A delivery robot's electronics bay needs a front wall that keeps wheel spray out and lets the cables through. It stands on a steel floor between steel side plates 308 mm apart, and the bay's rim is 216 mm above the floor. Heights here are from the floor, and sideways positions from the centreline. Each side has an M22 motor socket at 116 mm and an M16 brake socket at 154 mm, both 137 mm out; their nuts are 27 and 20 mm across flats. An M16 cable gland sits at 188 mm, 134 mm to the left. The battery stands 4 mm ahead of the wall, and its three plugs, up to 21 × 10 mm, lie at 151 mm, between 47 mm right and 25 mm left. A hatch above seals on the rim with a 14 mm wide gasket and has one M4 screw on the centreline, 10 mm behind the wall. Fifty are needed a year.

The wall joins a steel floor and steel sides, so I make it of 2 mm S235, laser-cut, bent once and welded in. The bend gives a 20 mm flange at the top, pointing into the bay. It carries the hatch's gasket and a 5.4 mm hole for an M4 clinch nut.

One window of 92 × 32 mm serves all three battery plugs. It leaves about 10 mm beside the outer plugs for fingers, and flat sheet all round for a gasket against the battery. Its corners have a 6 mm radius.

The sockets get 22.3 and 16.3 mm holes. At 137 mm from the centreline, the larger nut's corners turn 1.4 mm clear of the side plate, and the 38 mm between the two sockets leaves 11 mm between their nuts.

CAD program (FreeCAD, mm):

```python
"""Cross wall. X points forward, Y left from the centreline and Z up from the ground; the top of the bay's floor is at Z = 84."""

import FreeCAD as App
import Part
from FreeCAD import Vector
from math import sqrt

WALL = 3
STEEL = 2
FLOOR = 82
CHASSIS_HALF = 154
DECK_LOW = 300
DECK = 303
BAY_FRONT = 170
HATCH_TOP = DECK + WALL
BAY_FLANGE = 20
BATTERY_SOCKET_Z = 235
AHEAD = Vector(1, 0, 0)
UP = Vector(0, 0, 1)
SIDES = (-1, 1)
CLINCH = {4: (5.4, 7.9, 2), 5: (6.4, 8.7, 2), 6: (8.7, 11, 4)}  # hole, body, height
GLAND_HOLE = 16.3
BUTTON_HOLE = 22.3


def bent_wall():
    """A strip with a flange bent astern along its top; the inside radius is one thickness."""
    front = BAY_FRONT + STEEL
    tip = front - BAY_FLANGE
    low = FLOOR + STEEL
    inner, outer = STEEL, 2 * STEEL
    bend_x, bend_z = front - outer, DECK_LOW - outer

    def at(x, z):
        return Vector(x, -CHASSIS_HALF, z)

    def bend(radius):
        crest = radius / sqrt(2)
        return Part.Arc(at(bend_x + radius, bend_z), at(bend_x + crest, bend_z + crest), at(bend_x, bend_z + radius))

    profile = [
        Part.LineSegment(at(front, low), at(front, bend_z)),
        bend(outer),
        Part.LineSegment(at(bend_x, DECK_LOW), at(tip, DECK_LOW)),
        Part.LineSegment(at(tip, DECK_LOW), at(tip, DECK_LOW - STEEL)),
        Part.LineSegment(at(tip, DECK_LOW - STEEL), at(bend_x, DECK_LOW - STEEL)),
        bend(inner),
        Part.LineSegment(at(BAY_FRONT, bend_z), at(BAY_FRONT, low)),
        Part.LineSegment(at(BAY_FRONT, low), at(front, low)),
    ]
    wire = Part.Wire([curve.toShape() for curve in profile])
    return Part.Face(wire).extrude(Vector(0, 2 * CHASSIS_HALF, 0))


def drill(places, way, diameter, depth):
    """Holes that reach depth to each side of their places."""
    return [Part.makeCylinder(diameter / 2, 2 * depth, place - way * depth, way) for place in places]


HATCH_SCREWS = [Vector(BAY_FRONT - 10, 0, HATCH_TOP)]
TRUNK_GLAND = Vector(BAY_FRONT, 134, 272)
MOTOR_SOCKETS, BRAKE_SOCKETS = ([Vector(BAY_FRONT + STEEL, side * 137, z) for side in SIDES] for z in (200, 238))

battery_window = Part.makeBox(4, 92, 32, Vector(BAY_FRONT - 1, -56, BATTERY_SOCKET_Z - 16))
battery_window = battery_window.makeFillet(6, [e for e in battery_window.Edges if e.BoundBox.XLength > 1])

holes = [battery_window]
holes += drill([TRUNK_GLAND] + BRAKE_SOCKETS, AHEAD, GLAND_HOLE, 3)
holes += drill(MOTOR_SOCKETS, AHEAD, BUTTON_HOLE, 3)
holes += drill(HATCH_SCREWS, UP, CLINCH[4][0], 10)

result = bent_wall().cut(holes)
Part.show(result)
```
